The debris basket of a pool robot drops in from above and lifts out by a folding handle. This is its structural body; floor, handle and four mesh panels are separate. Heights count from the hull's deck, which the basket hangs on.

- Deck opening: 224 × 151.5 mm.
- Lid's underside: +21.2.
- Water inlet neck: 156 × 31 mm, centred, its rim at −166. The floor plate is 3 mm thick and lies on this rim; its skirt, 162 × 38 mm outside, hangs 8 mm down round the neck.
- Two springs, 12 mm outside and 0.8 mm wire, push up at 94 mm left and right of centre. Their seats are at −197.
- Handle: 4 mm pins at +12, along the short direction. Its eyes are 18 mm wide and 4.5 thick, from 76.3 mm off centre, and swing 90° each way. A 1 mm rubber ring on each pin, squeezed between eye and collar, keeps the handle where it is set.
- The 3 mm mesh panels clip in from inside and need wide openings on all four sides.
- At least 4 litres inside; 50 N when lifted full.
- Chlorinated water; 30,000 a year.

Polypropylene stands up to pool water and moulds well in 3 mm walls. The body is a tapered box, 204 × 131 mm at the foot and 190 mm high. Its 3° sides release from the mould and from the deck opening, with just over 1 mm to spare at the deck.

A shoulder of 244 × 168 mm rests on the deck, about 10 mm beyond the opening at the ends and 8 mm along the sides. The rim stays 0.2 mm below the lid.

The windows are 150 mm high, 176 mm wide on the long sides and 100 mm on the short ones; the panels clip under their top edges. A 172 × 100 mm opening below clears the inlet neck and the skirt round it, and leaves a ledge for the floor plate.

Each handle eye sits between the collar and an outer cheek, so its pin is held on both sides while carrying 25 N. Two tapered pegs underneath centre the springs.

The model, in build123d:

```python
"""Basket frame. z = 0 is its underside, 169 below the deck; x runs along its long sides."""

import math
from build123d import *

WALL = 3
DRAFT = 1  # degrees
RIB_DRAFT = 0.6  # collar and cheeks
SIDES = (-1, 1)  # right, left
UP = (0, 0, 1)
DOWN = (0, 0, -1)
REARWARD = (0, 1, 0)
PIN_D = 4  # hinge pins
BASKET_FOOT, BASKET_TAPER, BASKET_ROUND, SHOULDER_Z, BASKET_SHOULDER = (102, 65.5), 3, 4.5, 172, (122, 84)  # half sizes
BASKET_WINDOWS, WINDOW_Z, FLOOR_OPENING = (88, 50), (16, 166), (86, 50)
HANDLE_Z = 181
HANDLE_Y = 76.3
HANDLE_EYE, FORK_WIDE = 4.5, 13  # each eye lies in a fork, between the basket's collar and a cheek


def tan(degrees):
    return math.tan(math.radians(degrees))


def plan(z):
    return Plane.XY.offset(z)


def front_view(y):
    """Sketch in (x, z); it faces the front."""
    return Plane.XZ.offset(-y)


def profile(plane, points):
    """A face on the plane through the corners (u, v) or (u, v, radius)."""
    if sum(a[0] * b[1] - a[1] * b[0] for a, b in zip(points, [*points[1:], points[0]])) < 0:
        points = points[::-1]
    corners, arcs = [Vector(p[0], p[1]) for p in points], []
    for k, p in enumerate(points):
        corner = corners[k]
        back, on = (corners[k - 1] - corner).normalized(), (corners[(k + 1) % len(points)] - corner).normalized()
        radius, half = p[2] if len(p) > 2 else 0, math.radians(back.get_angle(on)) / 2
        run = radius / math.tan(half)
        arcs.append((corner + back * run, radius and corner + (back + on).normalized() * (radius / math.sin(half) - radius), corner + on * run))
    edges = []
    for (start, middle, end), (following, _, _) in zip(arcs, [*arcs[1:], arcs[0]]):
        if (end - start).length > 1e-6:
            edges.append(Edge.make_three_point_arc(start, middle, end))
        if (following - end).length > 1e-6:
            edges.append(Edge.make_line(end, following))
    return plane * Face(Wire(edges))


def rectangle(u0, u1, v0, v1, radius=0):
    return [(u0, v0, radius), (u1, v0, radius), (u1, v1, radius), (u0, v1, radius)]


def inset(points, depth, closed=True):
    """The corners moved to the left of their way by depth: inward, on an anticlockwise outline."""
    moved = []
    for k, p in enumerate(points):
        before = points[k - 1] if closed or k else p
        after = points[(k + 1) % len(points)] if closed or k < len(points) - 1 else p
        ways = [Vector(b[0] - a[0], b[1] - a[1]).normalized() for a, b in ((before, p), (p, after)) if a is not b]
        a, b = ways[0], ways[-1]
        step = (a + b) * (depth / (1 + a.dot(b)))
        radius = [max(p[2] - math.copysign(1, a.cross(b).Z) * depth, 0.3) if p[2] else 0] if len(p) > 2 else []
        moved.append((p[0] - step.Y, p[1] + step.X, *radius))
    return moved


def drafted(plane, points, height, draft=DRAFT):
    """An anticlockwise outline drawn off the plane, to either side; it narrows by the draft."""
    far = profile(plane.offset(height), inset(points, abs(height) * tan(draft)))
    return Solid.make_loft([profile(plane, points).outer_wire(), far.outer_wire()], ruled=True)


def block(x0, x1, y0, y1, z0, z1):
    return Solid.make_box(abs(x1 - x0), abs(y1 - y0), abs(z1 - z0), Plane((min(x0, x1), min(y0, y1), min(z0, z1))))


def prism(plane, points, length):
    return Solid.extrude(profile(plane, points), plane.z_dir * length)


def peg(at, way, diameter, length, draft=0.0):
    """A cylinder, or a cone that narrows by the draft."""
    seat = Plane(Vector(at), z_dir=Vector(way))
    return Solid.make_cone(diameter / 2, diameter / 2 - length * tan(draft), length, seat) if draft else Solid.make_cylinder(diameter / 2, length, seat)


def cut(*shapes):
    add(list(shapes), mode=Mode.SUBTRACT)


def both_hands(shape):
    return [shape, shape.mirror(Plane.YZ)]


BASKET_HIGH = 190
SPRING_X = 94
SPRING_D = 12
SPRING_WIRE = 0.8


def basket_half(z, depth=0.0):
    return [size + z * tan(BASKET_TAPER) - depth for size in BASKET_FOOT]


def centred(half, radius=0):
    return rectangle(-half[0], half[0], -half[1], half[1], radius)


def basket_hull(low, high, depth):
    return Solid.make_loft([profile(plan(z), centred(basket_half(z, depth), BASKET_ROUND - depth)).outer_wire() for z in (low, high)], ruled=True)


def handle_eye():
    return peg((0, basket_half(HANDLE_Z, WALL + 0.5)[1], HANDLE_Z), REARWARD, PIN_D + 0.2, 40)


def side_window():
    return block(BASKET_FOOT[0] - 2 * WALL, 150, -BASKET_WINDOWS[1], BASKET_WINDOWS[1], *WINDOW_Z)


def rear_window():
    return block(-BASKET_WINDOWS[0], BASKET_WINDOWS[0], BASKET_FOOT[1] - 2 * WALL, 110, *WINDOW_Z)


collar = [size + 0.2 for size in basket_half(BASKET_HIGH)]
with BuildPart() as frame:
    add(basket_hull(0, SHOULDER_Z - 1, 0))
    extrude(profile(plan(SHOULDER_Z - WALL), centred(BASKET_SHOULDER, 8)), WALL)
    add(drafted(plan(SHOULDER_Z), centred(collar, BASKET_ROUND + 1), BASKET_HIGH - SHOULDER_Z, RIB_DRAFT))
    cheek = drafted(plan(SHOULDER_Z), rectangle(-FORK_WIDE / 2, FORK_WIDE / 2, HANDLE_Y + HANDLE_EYE + 0.05, BASKET_SHOULDER[1]), HANDLE_Z + 6 - SHOULDER_Z, RIB_DRAFT)
    cheek &= prism(front_view(100), [(-7, SHOULDER_Z), (7, SHOULDER_Z), (5, HANDLE_Z + 5.5, 4.5), (-5, HANDLE_Z + 5.5, 4.5)], 30)
    add([cheek, cheek.mirror(Plane.XZ)])
    add([peg((side * SPRING_X, 0, 0), DOWN, SPRING_D - 2 * SPRING_WIRE - 0.4, 3, 10) - peg((side * SPRING_X, 0, -3), UP, 4.5, 3, 10) for side in SIDES])
    cut(basket_hull(WALL, BASKET_HIGH + 1, WALL), prism(plan(0), centred(FLOOR_OPENING, 5), WALL))
    cut(*both_hands(side_window()), *[hole for rear in (rear_window(), handle_eye()) for hole in (rear, rear.mirror(Plane.XZ))])

result = frame.part
```
